Background: two cross members join the side tubes of a tractor's body cage and carry a plate with its electronics. One piece should serve in both places.

Requirements:
- It spans between side tubes of 30 mm square section, whose inner faces are 375 mm either side of the middle. Its top must be flush with theirs.
- The 5 mm plate lies on top and is held by M6 screws 350 mm either side of the middle, with no access from below.
- In the rear place the cage also stands on two gearbox pads, directly under the member, with M8 cap screws (13 mm heads) 120 mm either side of the middle.
- There, each end brings down up to 0.9 kN in a jolt.
- Outdoor use; 300 a year.

I use the cage's own section, 30 mm square tube with a 3 mm wall in S355, sawn to 750 mm. It then lies flush with the side tubes and welds to them all round.

The M8 screws mustn't squeeze the tube flat. At 120 mm each side the top wall has a 14 mm hole that lets the screw's head drop through, and the bottom wall a 9 mm one, so the head clamps the bottom wall alone. The plate's screws find no room for a nut, so 9 mm holes at 350 mm take M6 rivet nuts.

In the rear place 0.9 kN acts 255 mm outside the gearbox screw: 230 N m. Through the holes the section modulus is about 1.55 cm³, which gives some 150 MPa. The front one has the same holes and leaves the middle pair empty, which saves a second part number.

CAD program (CadQuery, mm):

```python
"""Deck tube."""

import cadquery as cq

SIDES = (1, -1)  # left, right
TUBE = 30
TUBE_WALL = 3
CAGE_X = 390
CAGE_BOLT_X = 120


def rods(d, z0, z1, spots):
    """Cylinders along Z from z0 to z1: bosses to add, or holes to take away."""
    return cq.Workplane("XY", origin=(0, 0, z0)).pushPoints(spots).circle(d / 2).extrude(z1 - z0)


def box_bar(length, size, radius):
    return cq.Workplane("XY").box(length, size, size).edges("|X").fillet(radius)


CLEAR = {3: 3.4, 4: 4.5, 4.8: 5.5, 5: 5.5, 6: 6.6, 8: 9, 10: 11, 12: 13.5, 16: 17.5, 20: 22}
RIVET_NUT = (9, 10)


def wall_holes(spots):
    """Holes for rivet nuts in the top wall of a tube."""
    return rods(RIVET_NUT[0], TUBE / 2 - TUBE_WALL - 1, TUBE / 2 + 0.5, spots)


def foot_holes(spots):
    """A screw's head drops through the top wall and clamps the bottom one."""
    return rods(CLEAR[8], -TUBE, 0, spots).union(rods(14, 0, TUBE, spots))


def make_cross_tube():
    length = 2 * CAGE_X - TUBE
    return box_bar(length, TUBE, TUBE_WALL + 1).cut(box_bar(length, TUBE - 2 * TUBE_WALL, 1))


result = (
    make_cross_tube()
    .cut(foot_holes([(s * CAGE_BOLT_X, 0) for s in SIDES]))
    .cut(wall_holes([(s * 350, 0) for s in SIDES]))
)
```
